The floor of a museum guide robot's base, its underside 100 mm above the ground, joins the running gear to everything above; 150 are needed a year. From midway between the drive wheels, x left and y back, it takes castors at (±124, ±198), each on four M5 in a 46 mm square; tapped pivot blocks by M6 at (±175.4, −152/−128); M6 bump stops at (±160, 54); tapped posts by M6 at (±128/±152, −56.7/31.3), (±194, ±140), (±210, ±132), (±90, 136) and (0, −200); battery stops by M4 at (±18, −92/202); rebound hangers by M4 at (±122, 50/66); and drop sensors by M3, 37 mm apart, round (±210, −104), where their 28 x 13 mm bodies reach down through the floor, and (±38, 228), where they hang below it. Wheels of 140 x 45 mm at x = ±210, with brakes and springs inboard, pass through it; the shell leaves 530 x 556 mm, and two castors may carry all 560 N.

Everything here is fixed at one level, so the part is a flat plate, laser-cut from 4.76 mm S235 and powder-coated with its threads masked.

Castors, bump stops, hangers, battery stops and drop sensors screw straight into it. The thickness gives an M5 nearly six turns and an M6 nearly five, so no loose nuts are needed where a spanner can't reach. Posts and pivot blocks have threads of their own, and get 6.6 mm clearance holes.

The outline is 490 x 500 mm with 165 mm corners, which follows the rounded shell. Four overlapping rectangles on each side make one opening for wheel, brake, spring and cable. Two windows on the centre line, 130 x 230 and 170 x 70 mm, take out steel that carries little.

About 5.6 kg remain. They lie low, where weight helps the robot to stand. Slots beside the battery's way out hold cable ties.

The part in build123d (millimetres):

```python
"""Chassis plate."""

from build123d import *

SIDES = (1, -1)


def grid(wide, long, x=0, y=0):
    """The corners of a hole pattern; a pattern without width or length is a pair."""
    return sorted({(x + i * wide / 2, y + j * long / 2) for i in SIDES for j in SIDES})


PLATE = 4.76
DECK_T = 6.35
SWING_ARM_T = 7.94
CLEAR = {2.5: 2.9, 3: 3.4, 4: 4.5, 5: 5.5, 6: 6.6}  # ISO 273 clearance holes
CHASSIS_SIZE = (490, 500, 165)
CASTORS = grid(248, 396)
CASTOR_HOLES = grid(46, 46)
TRACK = 420
WHEEL_W = 45
BRAKE_W = 20
AXLE_COLLAR_L = 3.5
AXLE_SEAT = -WHEEL_W / 2 - BRAKE_W - AXLE_COLLAR_L  # from the wheel's middle
SWING_X = TRACK / 2 + AXLE_SEAT
SWING_Y = -140
SWING_PLAY = 0.4
BUSH_FLANGE_T = 1.5
BLOCK_T = 3 / 4 * IN
BLOCK_X = SWING_X + SWING_PLAY + BUSH_FLANGE_T
BLOCK_HOLES = grid(24, 0)
BLOCK_SCREWS = grid(2 * BLOCK_X + BLOCK_T, 2 * BLOCK_HOLES[1][0], 0, SWING_Y)
BUMP_Y = 54
REBOUND_Y = 58
BUMP_STOPS = grid(2 * SWING_X - SWING_ARM_T, 0, 0, BUMP_Y)
HANGER_X = 138
HANGER_HOLES = grid(0, 16, -16)
SWING_OPENINGS = [(TRACK / 2, -3, (WHEEL_W + 8, 156, 6)), (180, -6, (32, 84, 4)), (150, -12.5, (76, 67, 6)), (104, 5, (52, 32, 6))]  # in the chassis plate, for wheel, brake, spring and cable: x, y, size
TUBE, MAST_DEEP = 25.4, 50.8
MAST_X, MAST_Y = 140, (TUBE - MAST_DEEP) / 2
FOOT_HOLES = grid(24, 88)
MAST_POSTS, CORNER_POSTS = [(side * MAST_X + x, MAST_Y + y) for side in SIDES for x, y in FOOT_HOLES], grid(388, 280)
RIM_POSTS = grid(420, 264) + grid(180, 0, 0, 136) + [(0, -200)]
FRONT_DROPS = grid(TRACK, 0, 0, -104)
REAR_DROPS = grid(76, 0, 0, 228)
DROP_BODY = (28, 13, 12)
DROP_HOLES = grid(37, 0)
BATTERY = (150, 250, 76)
BATTERY_Y = 55
PAD_T = 3
CHASSIS_WINDOWS = {BATTERY_Y: (130, 230, 12), -145: (170, 70, 20)}
BATTERY_STOP_HOLES = grid(36, 0, 0, 19)
BAY_L = BATTERY[1] + 2 * PAD_T
BAY_SCREWS = [(x, way * (BAY_L / 2 + y)) for way in SIDES for x, y in BATTERY_STOP_HOLES]
TIE_SLOT, TIE_PITCH = (10, 6.5), 13
CHASSIS_TIES = {side: (side * 87, 238, 90) for side in SIDES}  # keep the rear drop sensors' cables out of the battery's way


def tie_slots(plane, bridges):
    """Two slots for a cable tie at each (x, y, direction of the cable)."""
    with BuildPart() as slots:
        with BuildSketch(plane), Locations([Location((x, y), turn) for x, y, turn in bridges]), Locations(grid(0, TIE_PITCH)):
            SlotOverall(*TIE_SLOT)
        extrude(amount=DECK_T + 1, both=True)
    return slots.part


def spread(places, pattern):
    return [(x + u, y + v) for x, y in places for u, v in pattern]


hanger_screws = [(side * (HANGER_X + x), REBOUND_Y + y) for side in SIDES for x, y in HANGER_HOLES]
with BuildPart() as plate:
    with BuildSketch():
        RectangleRounded(*CHASSIS_SIZE)
        for y, size in CHASSIS_WINDOWS.items():
            with Locations((0, y)):
                RectangleRounded(*size, mode=Mode.SUBTRACT)
        for x, y, size in SWING_OPENINGS:
            with Locations(grid(2 * x, 0, 0, y)):
                RectangleRounded(*size, mode=Mode.SUBTRACT)
        with Locations(FRONT_DROPS):
            RectangleRounded(DROP_BODY[0] + 1, DROP_BODY[1] + 1, 1, mode=Mode.SUBTRACT)
    extrude(amount=PLATE)
    for points, d in ((BLOCK_SCREWS + MAST_POSTS + CORNER_POSTS + RIM_POSTS, CLEAR[6]), (BUMP_STOPS, 6), (spread(CASTORS, CASTOR_HOLES), 5),
                      (spread([(0, BATTERY_Y)], BAY_SCREWS) + hanger_screws, 4), (spread(FRONT_DROPS + REAR_DROPS, DROP_HOLES), 3)):
        with Locations(points):
            Hole(d / 2)
    add(tie_slots(Plane.XY, CHASSIS_TIES.values()), mode=Mode.SUBTRACT)

result = plate.part
```
